- Connects a cylinder's piston rod to a guided rack, so that small errors of line do not load the rod's bearing.
- Rod: M14 x 1.5 internal thread, 22 mm deep, with a 7 mm lock nut against its end.
- Rack: T-slot 10.1 mm long and 29 mm wide, behind lips 8 mm thick with a 13 mm gap.
- The rod's end stands 36.1 mm from the slot's pushing face. This length is set on the bench and fixes the rack's return point.
- Push 3.5 kN, pull 3.2 kN, millions of times.
- Works in oil.
- Yearly need: 300.

A round T-head does the job without a ball or a second pin. The head is 20 mm across and 10 mm thick, which leaves 0.1 mm of end play in the slot. The 12 mm neck has half a millimetre on either side between the lips, and that is the float.

Behind the lips the neck has two spanner flats, 10 mm apart and 7 mm long, so the joint can be held while the nut is tightened. They leave 104 mm² of section, and 3.5 kN stresses it with 34 MPa.

The M14 x 1.5 thread begins 27 mm from the head's face, which leaves room for the nut. The whole piece is 53 mm long and reaches 16.9 mm into the rod, with thread to spare for setting the length.

It is turned from quenched and tempered 42CrMo4, and only the flats are milled.

CAD program (build123d, mm):

```python
"""Rod joint. Its head floats in the rack's T-slot; it is set to length and locked in the rod on the bench."""

import math
from build123d import *

LEAD = 0.5  # lead-in chamfer
CORE_BLEND = 4
JOINT_HEAD_D = 20
JOINT_HEAD_T = 10
JOINT_NECK_D = 12
JOINT_LIP = 8
JOINT_L = 53
JOINT_AF = 10
JOINT_FLAT_L = 7
ROD_THREAD_D = 14
UP = (Align.CENTER, Align.CENTER, Align.MIN)


def chamfered(points, base=0.0):
    """A closed (r, z) profile, lowered by base; a third number at a corner is its chamfer."""
    out = []
    for before, (r, z, *size), after in zip(points[-1:] + points[:-1], points, points[1:] + points[:1]):
        for other in (before, after) if size else (None,):
            part = size[0] / math.dist(other[:2], (r, z)) if size else 0
            out.append((r + (other[0] - r) * part, z - base + (other[1] - z) * part) if size else (r, z - base))
    return out


def half_section(points, blends=(), radius=CORE_BLEND):
    """The (r, z) profile of a revolve; blends are the corners that are rounded."""
    with BuildSketch(Plane.XZ) as section:
        with BuildLine():
            Polyline(*points, close=True)
        make_face()
        for corner in blends:
            fillet(section.vertices().sort_by_distance(corner)[0], radius)
    return section.sketch


JOINT_FLAT_Z = JOINT_HEAD_T + JOINT_LIP + 1
JOINT_THREAD_Z = JOINT_FLAT_Z + JOINT_FLAT_L + 1
JOINT_PROFILE = chamfered([(0, 0), (JOINT_HEAD_D / 2, 0, LEAD), (JOINT_HEAD_D / 2, JOINT_HEAD_T, LEAD), (JOINT_NECK_D / 2, JOINT_HEAD_T), (JOINT_NECK_D / 2, JOINT_THREAD_Z),
                           (ROD_THREAD_D / 2, JOINT_THREAD_Z), (ROD_THREAD_D / 2, JOINT_L, 1), (0, JOINT_L)])

with BuildPart() as joint:
    revolve(half_section(JOINT_PROFILE), Axis.Z)
    with Locations(*[(0, side * (JOINT_AF / 2 + 1), JOINT_FLAT_Z) for side in (-1, 1)]):  # spanner flats
        Box(JOINT_NECK_D, 2, JOINT_FLAT_L, align=UP, mode=Mode.SUBTRACT)

result = joint.part
```
